For 120 survey drones a year: a frame that joins the pod's two half shells at their rear end and lets the tail cone come off.

Datum: centre of the pod's oval rear edge, about 80 × 82 mm outside; distances along the pod.

- Shells: 1.15 mm thick, ending at 0.
- Tail cone: 1 mm thick, slides on from behind to 0. Its three screws (2.9 × 9.5 mm tapping) pass through 3.2 mm holes in pads that stand 0.4 mm proud; they sit 7 mm aft, at 0°, 100° and 260° from the crown.
- Leg socket inside the cone: 11 mm wide, on the centre plane at the bottom, beginning 10 mm aft.
- Avionics shelf: 52 mm wide, ends 3 mm forward; underside 20 mm below centre.
- Loads through the cone: 40 N thrust, and 240 N upward from the leg, about 57 mm aft.
- Motor leads pass through above the shelf. Up to 40 °C.

The cone's loads arrive at three screws and must spread into thin shells. A ring does that, and gives both parts a common seat.

- It is 26 mm long: 14 mm bonded in the shells and 12 mm standing out as a spigot for the cone. The spigot bears the leg's upward push through a bed of epoxy, so that the screws mainly keep the cone from sliding off. Bare, it would not: it stands 0.35 to 0.57 mm clear inside the cone, while the screws have only 0.15 mm of play in their holes and would take the push first. So the gap is filled as the cone is first fitted: thickened epoxy goes on the spigot, and the cone, waxed inside, is held flush with the shells by its waxed screws, only just home, until the epoxy has set. A larger spigot alone would not do, as sintered parts of this size scatter by 0.2 to 0.3 mm, more than the screws' play. The gap leaves room for that scatter, and the bed takes it up. Each cone then fits its own frame only: for a spare one the bed is sanded off and cast anew.
- The wall is 2 mm, and 1.8 mm at crown, keel and sides, where the bed of glue is thicker. Three bosses, 7.5 mm across and about 9 mm deep, give the tapping screws their full length in 2.3 mm holes.
- A 6 mm cross wall fills the lower part up to the shelf's underside. It carries the shelf's end and stiffens the ring above the leg; the upper part stays open for leads.
- A 12 mm wide notch at the bottom clears the leg socket.

PA12 sintered from powder follows the pod's changing oval and forms the slanted bosses without a tool.

The model, in CadQuery:

```python
"""Tail frame, placed as in the drone: x forward, y to the left, z up.

The brief's datum lies at x = -550, y = 0, z = 184.7.
"""

import math
import cadquery as cq

BOND = 0.1  # glue line
NOSE_X = 426
POD_REAR = -550
POD_TIP = -692
THRUST_Z = 194
POD_ROWS = [(NOSE_X, 0, 163, 0), (414, 24, 163, 23), (390, 41, 165, 40), (346, 58, 169, 56), (288, 70, 174, 68), (220, 78, 179, 78), (140, 82, 184, 82), (60, 81, 189, 81), (0, 79, 191, 80), (-100, 75, 192, 75),
            (-190, 70, 191, 69), (-310, 63, 187, 62), (-450, 52, 184, 52), (-530, 43, 184, 44), (-590, 34, 188, 35), (-640, 28, 193, 28), (POD_TIP, 25, THRUST_Z, 25)]
POD_FULL = 2.2
POD_WALL = 1.15
GLUE_BED = 0.22
POD_SEAT = POD_WALL + BOND
REAR_LEG = 6
CONE_SCREW_X, CONE_SCREWS = POD_REAR - 7, (0, 100, 260)
SHELF_Z = 165
SHELF_REAR = POD_REAR + 3


def blend(rows, u):
    """The row at u, on curves that pass through the given rows and never overshoot them."""
    steps = [b[0] - a[0] for a, b in zip(rows, rows[1:])]
    rates = [[(q - p) / h for p, q in zip(a[1:], b[1:])] for a, b, h in zip(rows, rows[1:], steps)]
    slopes = [rates[0], *([2 * p * q / (p + q) if p * q > 0 else 0 for p, q in zip(a, b)] for a, b in zip(rates, rates[1:])), rates[-1]]
    k = sum(r[0] < u for r in rows[1:-1])
    h, t = steps[k], (u - rows[k][0]) / steps[k]
    return [(1 + 2 * t) * (1 - t) ** 2 * a + t * (1 - t) ** 2 * h * p + t * t * (3 - 2 * t) * b + t * t * (t - 1) * h * q for a, b, p, q in zip(rows[k][1:], rows[k + 1][1:], slopes[k], slopes[k + 1])]


def spread(a, b, count):
    return [a + (b - a) * k / (count - 1) for k in range(count)]


def oval(angle, full):
    """A point of the unit superellipse, at an angle from its top."""
    s, c = math.sin(math.radians(angle)), math.cos(math.radians(angle))
    r = (abs(s) ** full + abs(c) ** full) ** (-1 / full)
    return r * s, r * c


def inside(surface, x, angle, inset):
    """The point of a section across x that lies inset under a surface, and the outward normal there."""
    normal = (surface(x, angle + 0.1) - surface(x, angle - 0.1)).cross(surface(x - 0.02, angle) - surface(x + 0.02, angle)).normalized()
    flat = cq.Vector(0, normal.y, normal.z)
    return surface(x, angle) - flat * (inset / flat.Length**2), normal


def flank(surface, x, inset=0.0, start=0, bed=0.0):
    """Half a section across x: the left one from crown to keel, or, from 180, the right one back up."""
    at = lambda angle: inside(surface, x, angle, inset + bed * math.cos(math.radians(2 * angle)) ** 2)[0]
    ways = [(at(a + 0.05) - at(a - 0.05)) * 150 for a in (start, start + 180)]
    return cq.Edge.makeSpline([at(a) for a in spread(start, start + 180, 13)], tangents=ways, parameters=list(range(13)), scale=False)


def hull(surface, stations, inset=0.0, bed=0.0):
    sections = [cq.Wire.assembleEdges([flank(surface, x, inset, start, bed) for start in (0, 180)]) for x in stations]
    return cq.Workplane(obj=cq.Solid.makeLoft(sections))


POD_BY_ROOT = [(math.sqrt(NOSE_X - x), *rest) for x, *rest in POD_ROWS]  # even in the root of the distance, for a round nose


def pod_surface(x, angle):
    half, middle, high = blend(POD_BY_ROOT, math.sqrt(NOSE_X - x))
    y, z = oval(angle, POD_FULL)
    return cq.Vector(x, half * y, middle + high * z)


def pod_stations(x0, x1):
    a, b = math.sqrt(NOSE_X - x0), math.sqrt(NOSE_X - x1)
    return [NOSE_X - u * u for u in spread(a, b, max(3, round((a - b) / 0.7) + 1))]


def pod_body(x0, x1, inset=0.0, bed=0.0):
    return hull(pod_surface, pod_stations(x0, x1), inset, bed)


def pod_band(x0, x1, outer, wall, keep=()):
    """A ring that follows the pod. What lies in the solids of keep is left standing inside it."""
    room = pod_body(x0 - 1, x1 + 1, outer + wall)
    for solid in keep:
        room = room.cut(solid)
    return pod_body(x0, x1, outer, GLUE_BED).cut(room)


def on_pod(x, angle, lift=0.0):
    """A place on the pod's outer face, with z outward and x forward."""
    point, normal = inside(pod_surface, x, angle, 0)
    return cq.Plane(point + normal * lift, cq.Vector(1, 0, 0) - normal * normal.x, normal)


CONE_SEATS = [on_pod(CONE_SCREW_X, angle, 0.4) for angle in CONE_SCREWS]

shelf = cq.Workplane("XY", origin=(SHELF_REAR, 0, 50)).box(6, 200, SHELF_Z - 50, centered=(False, True, False))
bosses = [cq.Workplane(seat).circle(7.5 / 2).extrude(-10.5) for seat in CONE_SEATS]

# its spigot stands 0.35 to 0.57 mm clear inside the cone, for a bed of epoxy cast at the first fitting
frame = pod_band(POD_REAR - 12, POD_REAR + 14, POD_SEAT + BOND, wall=2, keep=[shelf, *bosses])
for seat in CONE_SEATS:
    frame = frame.cut(cq.Workplane(seat).circle(2.3 / 2).extrude(-11))
frame = frame.cut(cq.Workplane("XY", origin=(POD_REAR - 13, 0, 100)).box(6, REAR_LEG + 6, 60, centered=(False, True, False)))

result = frame
```
